A cover is wanted for the back of a robot's elbow joint, over its electronics. Datum: the outer face of an inner mounting plate with four M4 threads on Ø154, at 45°. The screws are M4 x 8 with an O-ring in the head.

The housing is Ø186. Its rim isn't flat. Seen from the side it follows one circular arc: 73.6 mm below the datum at one edge, 39.6 mm below on the axis and 1.4 mm above at the other edge. A foam strip 6 mm wide is glued to the rim; measured along the axis it is 5 mm thick and seals best squeezed to 3.4 mm.

Cables and an air hose rise 14.9 mm above the plate, whose arms reach 83 mm from the axis. Stay within 30 mm above the plate. Expect knocks from workpieces, coolant mist, and fitters who take it off now and then. 200 a year.

Knocks and a domed shape point to a moulded shell: PC-ABS, 3 mm thick. The sides have 1° of draft and nothing is undercut, so a simple mould opens straight along the axis, and 200 a year can bear it.

The edge repeats the rim's arc 3.4 mm above it, measured along the axis. What sets that gap is not the fitter's hand but four bosses that land on the mounting plate, so the foam is always squeezed the same.

Each screw sits in a drafted well, Ø8 at the bottom, with 3 mm of plastic under the head. The head's O-ring seals on the well's floor and keeps coolant out of the hole. The boss round the well is 1.8 mm thick, 0.6 of the main wall, to limit sink marks outside.

The cap rises 22.4 mm above the plate. Its shoulder is rounded to 28 mm, which sheds blows and coolant. The top has a shallow dish, 4 mm deep; under it the ceiling still clears the hose by 0.5 mm.

The model, in CadQuery:

```python
"""Medium cap. z points out of the joint, and the brief's datum lies at z = 203.6.
The rim's high edge lies toward +x, where the housing's branch leaves it."""

import math
import cadquery as cq

low_post = 35
high_post = 15
plate = 8  # thickness of the cable plate
BOARD_THICK = 1.6
GASKET_SET = 3.4

barrel = 186
top = 226  # of the cap
rim = (96, 62, 21)  # depth of the housing's rim under the cap's top: opposite the branch, on the axis and at the branch
crown = 28
recess = 120
cap_circle = 154
cap_wall = 3
shield_end = 144
board_z = shield_end + low_post
plate_z = board_z + BOARD_THICK + high_post

RECESS_DEEP = 4
CAP_DRAFT = 1
CLEAR = 4.5
HEAD = 7


def rim_arc(lift=0):
    """Centre (x, z) and radius of the arc along which housing and cap part."""
    (a, b, c), r = (top - depth + lift for depth in rim), barrel / 2
    z = (a * a + c * c - 2 * b * b + 2 * r * r) / (2 * (a + c - 2 * b))
    x = ((c * c - a * a) - 2 * z * (c - a)) / (4 * r)
    return x, z, math.hypot(x, b - z)


def rim_z(x, lift=0):
    cx, cz, radius = rim_arc(lift)
    return cz - math.sqrt(radius**2 - (x - cx) ** 2)


def cap_side(lift=0, past=14):
    """All that lies on the cap's side of the parting."""
    end = barrel / 2 + past
    return (
        cq.Workplane("XZ")
        .moveTo(-end, rim_z(-end, lift))
        .threePointArc((0, rim_z(0, lift)), (end, rim_z(end, lift)))
        .lineTo(end, top + 10)
        .lineTo(-end, top + 10)
        .close()
        .extrude(200, both=True)
    )


def dome(wall=0):
    """The cap's outside, or with a wall its inside, before the parting trims it."""
    low, shoulder = top - rim[0] - 12, top - crown
    slope = math.tan(math.radians(CAP_DRAFT))
    r = barrel / 2 - (rim[1] - crown) * slope
    foot, flat, edge = r + (shoulder - low) * slope, r - crown, recess / 2 + wall / 4
    return (
        cq.Workplane("XZ")
        .moveTo(foot - wall, low)
        .lineTo(0, low)
        .lineTo(0, top - RECESS_DEEP - wall)
        .lineTo(edge - 7, top - RECESS_DEEP - wall)
        .lineTo(edge, top - wall)
        .lineTo(flat, top - wall)
        .tangentArcPoint((r - wall, shoulder), relative=False)
        .close()
        .revolve()
        .edges("%CIRCLE")
        .filter(lambda e: edge - 7.1 < e.radius() < edge + 0.1)
        .fillet(4)
    )


def cap_screws(points):
    """An outline turned about each of the cap's screws."""
    tool = cq.Workplane("XZ").polyline(points).close().revolve().val()
    return (
        cq.Workplane("XY", origin=(0, 0, plate_z + plate + cap_wall))
        .polarArray(cap_circle / 2, 45, 360, 4)
        .eachpoint(lambda loc: tool.moved(loc), useLocalCoordinates=True)
    )


r, hole = HEAD / 2 + 0.5, CLEAR / 2
boss = r + 0.6 * cap_wall

cap_room = dome(cap_wall).cut(
    cap_screws([(0, -cap_wall), (boss, -cap_wall), (boss + 0.6, 30), (0, 30)])
)

# The drafted well for a screw's head, and the hole under it.
cap_well = cap_screws(
    [(0, 30), (r + 0.6, 30), (r, 0), (hole + 0.05, 0), (hole, -cap_wall), (0, -cap_wall)]
)

result = dome().cut(cap_room).intersect(cap_side(GASKET_SET)).cut(cap_well)
```
